Fixed on the 1 mm shaft (0.994 to 1.000) of a small servo motor, this pinion drives the first wheel of the train at about 5 to 1, at 18,500 rpm and up to 2.3 mN m, with constant reversals. The wheel has 46 teeth of module 0.2 at 25°, a profile shift of −1.18 and a 9.25 mm tip circle; its axis is 5.4 mm away, and its teeth lie 1.0 to 1.8 mm above the motor's face. The shaft ends at 1.9, the motor's boss reaches 0.6, and the chamber round the pinion is 3.1 mm wide and 2.1 high; the fit must hold for years without a crack.

Nine teeth against 46 give 5.1 to 1. So few teeth would be undercut at 25° without a shift, so the profile moves out by 0.6 module, to a 2.36 mm tip circle.

The fit on the shaft decides the material. Only 0.24 mm of metal is left between the bore and the tooth roots, and the press keeps it stretched for life. Brass can crack in time under such a stress; phosphor bronze gives a little instead.

The bore is reamed to 0.985 mm, H5. On this shaft it is 0.005 to 0.015 mm tight, which carries the torque without a key or glue.

The teeth come with the drawn pinion wire, so the shop only drills and reams the solid wire and cuts off 1.1 mm lengths. Pressed flush with the shaft's end, the pinion starts 0.2 mm above the boss and overlaps the wheel by 0.2 mm below and 0.1 above.

The part in FreeCAD (millimetres):

```python
"""Motor pinion. Of lead-free bronze, which gives a little on the shaft and does not crack in time as brass does."""

import math
import FreeCAD as App
import Part
from FreeCAD import Vector


class Gear:
    def __init__(self, module, teeth, shift, tip_d, form_d, width, pressure_angle=25):
        self.module = module
        self.teeth = teeth
        self.shift = shift
        self.tip_d = tip_d
        self.form_d = form_d
        self.width = width
        self.pressure_angle = pressure_angle


MOTOR_PINION = Gear(0.2, 9, 0.6, 2.36, 1.6, 1.1)
BACKLASH = 0.015
MOTOR_PINION_GRIP = 0.015
MOTOR_SHAFT_D = 1


def polar(radius, angle):
    return Vector(radius * math.cos(angle), radius * math.sin(angle), 0)


def spline(points):
    curve = Part.BSplineCurve()
    curve.interpolate(points)
    return curve.toShape()


def toothed(gear):
    """The outline of an involute gear with fully rounded roots, with a tooth on +x."""
    alpha, pitch = math.radians(gear.pressure_angle), math.tau / gear.teeth
    pitch_r, form_r, tip_r = gear.module * gear.teeth / 2, gear.form_d / 2, gear.tip_d / 2
    base_r = pitch_r * math.cos(alpha)
    thickness = gear.module * (math.pi / 2 + 2 * gear.shift * math.tan(alpha)) - BACKLASH

    def roll(r):
        return math.acos(min(base_r / r, 1))

    def half_angle(r):
        return thickness / (2 * pitch_r) + math.tan(alpha) - alpha - math.tan(roll(r)) + roll(r)

    # The round of the root touches both flanks at form_r
    half_gap = pitch / 2 - half_angle(form_r)
    root_r = form_r * (math.cos(roll(form_r)) - math.sin(half_gap)) / math.cos(roll(form_r) + half_gap)
    start_r = max(base_r, form_r)
    radii = [form_r, *(start_r + (tip_r - start_r) * (k / 5) ** 1.5 for k in range(1, 6))]
    edges = []
    for middle in (k * pitch for k in range(gear.teeth)):
        rising, falling = ([polar(r, middle + side * half_angle(r)) for r in radii] for side in (-1, 1))
        edges += [
            spline(rising),
            Part.Arc(rising[-1], polar(tip_r, middle), falling[-1]).toShape(),
            spline(falling),
            Part.Arc(falling[0], polar(root_r, middle + pitch / 2), polar(form_r, middle + pitch - half_angle(form_r))).toShape(),
        ]
    return Part.Face(Part.Wire(edges))


pinion = toothed(MOTOR_PINION).extrude(Vector(0, 0, MOTOR_PINION.width))
bore = Part.makeCylinder((MOTOR_SHAFT_D - MOTOR_PINION_GRIP) / 2, MOTOR_PINION.width + 2, Vector(0, 0, -1))

result = pinion.cut(bore)
Part.show(result)
```
